White lower bodywork of a hotel robot; kicked and wiped daily. Datum: floor under the axle's middle, y rearward, z up, mm.
- Bumper seat, z 92: half-width 237, front 276, back 251.
- Four M4 pillars, tops z 363: (±158, −88), (±150, 90).
- Scanner, 70 across, at (0, −158): looks out at z 375 to 397 and needs 250 degrees.
- Upper body starts at z 402. It stands on 16 mm posts that rise from the base at (±55, −78), (±100, 48), and a cable trunk at (0, 136) needs 46. The cut sprue under its lowest moulding, at (0, −15), needs a 10 mm hole.
- Battery door, rear: 190 wide at z 104, 216 at z 364.
- Service opening, front: 136 wide from z 132, 76 above z 356. Its panel needs M4 threads at (±45, −104, 385).
- Sonars for 15 mm holes: forward at x ±152.5, z 147; sideways at y −46, z 321.
- Speakers: x ±118, z 318. Lamps: x ±80 to 124, z 122 to 272.
- 2,000 yearly.

So many openings in a double-curved white surface call for moulding. I use ABS with a 3 mm wall, coloured in the mass.

The bell narrows from 237 mm half-width at the hem to 211 mm at the top, which is also its draft. A deck at z = 369.5 and the top at 402 leave a slot 32.5 mm high for the scanner. Behind it a hollow neck stays standing. Its front is at y = −105 and its sides run back at about 41 degrees, clear of the scanner's view. Posts and cables pass inside the neck, which leans 3 degrees so that the tool can draw.

The skirt rests on the four pillars in sunk screw seats, two in the deck and two in the neck's top. Each speaker gets ten slots 4 mm high, and each lamp a wedge-shaped window.

Slides form the front windows and the battery opening. The sonar ports and the 6 mm vent behind each side sonar point in other directions. The 6 mm holes for the panel's rivet nuts face forward, but lie in the neck, about 110 mm behind the front skin. All these are drilled in a jig, which spares more slides and long core pins.

The part in CadQuery (millimetres):

```python
"""Skirt."""

import math
import cadquery as cq

WALL = 3
SKIRT = ((92, 237, 276, 251, 3.7), (150, 230, 262, 240, 3.42), (210, 222, 243, 227, 3.05), (275, 216, 227, 217, 2.7), (340, 213, 218, 211, 2.55), (402, 211, 215, 207, 2.5))
DECK = 369.5
NECK_TOP = SKIRT[-1][0]
SLOT = ((260, -300), (260, 73), (58, -105))  # half the plan of the scanning slot
NECK_LEAN, DECK_BLEND = 3, 4
PANEL_OPENING = ((68, 132), (68, 352), (38, 356), (40, 380))
PANEL_SCREW_X = 45
PANEL_SCREW_Z = 385
RIVET_NUT = (6, 10, 9, 1)  # hole, length, head, its thickness
WEDGE = ((80, 122), (99, 122), (124, 272), (78.5, 272))
GRILLE_SLOTS, GRILLE_PITCH, GRILLE_LOW, GRILLE_IN, GRILLE_LONG = 10, 8.6, 280, 92, (32, 54)
SIDE_VENT, SIDE_VENT_D = (-6, 333), 6  # the small hole behind each side sonar
HATCH = ((95, 104), (108, 364))  # battery door; fuse, boards and wheel driver are changed through it too
CLEAR = {3: 3.4, 3.5: 3.9, 4: 4.5, 4.2: 4.8, 5: 5.5, 6: 6.6}
BOTTOM_T = 6
COVER_T = 4
POST_D = 16
POST_L = 170
PLATE_Z = 83
BOTTOM_TOP = PLATE_Z + BOTTOM_T
COVER_Z = BOTTOM_TOP + POST_L
COVER_TOP = COVER_Z + COVER_T
LIDAR_Y = -158
LIDAR_D = 70
SONAR_PORT = 15
TRUNK_HOLE = 46
TOP_POST_L = 100
FRONT = (0, -1, 0)
SIDES = (-1, 1)


def both(*points):
    return [(side * x, *rest) for x, *rest in points for side in SIDES]


def facing(point, way):
    return cq.Plane(origin=point, normal=way)


def slope(degrees):
    return math.tan(math.radians(degrees))


SLOT_POSTS = both((55, -78), (100, 48))
SONAR_RAYS = [*(((side * 152.5, 0, 147), FRONT) for side in SIDES), *(((0, -46, 321), (side, 0, 0)) for side in SIDES)]
SKIRT_POSTS = both((158, -88), (150, 90))
RIM_GATE = (0, -15)
TRUNK = (0, 136)
PANEL_NUTS = [facing((side * PANEL_SCREW_X, SLOT[2][1] + (PANEL_SCREW_Z - DECK) * slope(NECK_LEAN), PANEL_SCREW_Z), (0, -1, slope(NECK_LEAN))) for side in SIDES]


def outline(row, inset=0.0):
    """The closed curve of a row, moved inward by inset."""
    z, half, front, back, n = row
    deep, points = (front + back) / 2, []
    for k in range(48):
        c, s = math.cos(math.radians(45 + 7.5 * k)), math.sin(math.radians(45 + 7.5 * k))
        r = (abs(c) ** n + abs(s) ** n) ** (-1 / n)
        normal = cq.Vector(math.copysign(abs(c) ** (n - 1), c) / half, math.copysign(abs(s) ** (n - 1), s) / deep, 0).normalized()
        points.append(cq.Vector(half * r * c, deep * r * s + (back - front) / 2, z) - normal * inset)
    return cq.Wire.assembleEdges([cq.Edge.makeSpline(points, periodic=True, parameters=list(range(49)))])


def body(rows, inset=0.0):
    """The smooth solid through the rows."""
    return cq.Solid.makeLoft([outline(row, inset) for row in rows])


def skin_hit(rows, start, way):
    """Where a ray from inside meets a skin, and the skin's normal there."""
    solid, start, way = body(rows), cq.Vector(start), cq.Vector(way)
    ray = cq.Edge.makeLine(start, start + way * 400).intersect(solid)
    hit = max(ray.Vertices(), key=lambda vertex: vertex.Center().dot(way))
    skin = min(solid.Faces(), key=lambda face: face.distance(hit))
    return hit.Center(), skin.normalAt(hit.Center())


def figure(points, radius, grow=0.0, half=True):
    """A polygon with round corners; a half outline is completed across x = 0."""
    corners = [*points, *([(-x, y) for x, y in points[::-1]] if half else [])]
    face = cq.Face.makeFromWires(cq.Wire.makePolygon([cq.Vector(x, y, 0) for x, y in corners], close=True))
    wire = face.fillet2D(radius, face.Vertices()).outerWire()
    if grow:
        wire = wire.offset2D(grow)[0]
    return cq.Sketch().face(wire)


SONARS = [facing(*skin_hit(SKIRT, *ray)) for ray in SONAR_RAYS]  # snapped into the skin from outside
SIDE_VENTS = [facing(*skin_hit(SKIRT, (0, *SIDE_VENT), (side, 0, 0))) for side in SIDES]


def skirt_form(inset):
    """The bell of the skirt with its deck and neck, so far inside the skin."""
    form = cq.Workplane(obj=body(SKIRT, inset))
    if inset:
        form = form.intersect(cq.Workplane("XY").box(700, 700, NECK_TOP - inset, centered=(True, True, False)))

    floor = figure(SLOT, 20, inset).faces().val().moved(cq.Location(cq.Vector(0, 0, DECK - inset)))
    form = form.cut(cq.Workplane(obj=cq.Solid.extrudeLinear(floor, cq.Vector(0, slope(NECK_LEAN), 1) * 50)))
    if not inset:
        form = (
            form.edges()
            .filter(lambda e: abs(e.Center().z - DECK) < 0.1 and e.geomType() == "BSPLINE" and e.Length() > 50)
            .fillet(DECK_BLEND)
        )

    # the cones of the sunk screw seats
    d, length = 11 + 2 * inset, 45
    well = cq.Solid.makeCone(d / 2, d / 2 + length * slope(2), length)
    wells = (
        cq.Workplane("XY", origin=(0, 0, COVER_TOP + TOP_POST_L + WALL - inset))
        .pushPoints(SKIRT_POSTS)
        .eachpoint(lambda place: well.moved(place), True)
    )
    return form.cut(wells)


def wedge_outline(side, grow=0.0):
    return figure([(side * x, z) for x, z in WEDGE[::side]], 5, grow, half=False)


def skirt_moulding():
    deck_holes = (
        cq.Workplane("XY", origin=(0, 0, DECK - 15))
        .pushPoints(SLOT_POSTS)
        .circle(POST_D / 2 + 1)
        .pushPoints([TRUNK])
        .circle(TRUNK_HOLE / 2)
        .pushPoints([RIM_GATE])
        .circle(5)
        .pushPoints(SKIRT_POSTS)
        .circle(CLEAR[4] / 2 + 0.25)
        .pushPoints([(0, LIDAR_Y)])
        .circle(LIDAR_D / 2 + 6)
        .extrude(60)
    )

    # grilles, lamp windows and the opening behind the panel
    grilles = cq.Workplane("XZ", origin=(0, -165, 0))
    for side in SIDES:
        for k in range(GRILLE_SLOTS):
            long = GRILLE_LONG[1] - (GRILLE_LONG[1] - GRILLE_LONG[0]) * (1 - k / (GRILLE_SLOTS - 1)) ** 2
            grilles = grilles.moveTo(side * (GRILLE_IN + long / 2), GRILLE_LOW + k * GRILLE_PITCH).rect(long, 4)
    grilles = grilles.extrude(140)
    windows = (
        cq.Workplane("XZ", origin=(0, -165, 0))
        .placeSketch(*[wedge_outline(side, -4) for side in SIDES], figure(PANEL_OPENING, 4))
        .extrude(140)
    )

    hatch = cq.Workplane("XZ", origin=(0, 110, 0)).placeSketch(figure(HATCH, 10, 0.8)).extrude(-200)

    return skirt_form(0).cut(skirt_form(WALL)).cut(deck_holes).cut(grilles).cut(windows).cut(hatch)


skirt = skirt_moulding()
for places, d in ((SONARS, SONAR_PORT), (SIDE_VENTS, SIDE_VENT_D), (PANEL_NUTS, RIVET_NUT[0])):
    for place in places:
        skirt = skirt.cut(cq.Workplane(place).circle(d / 2).extrude(6, both=True))

result = skirt
```
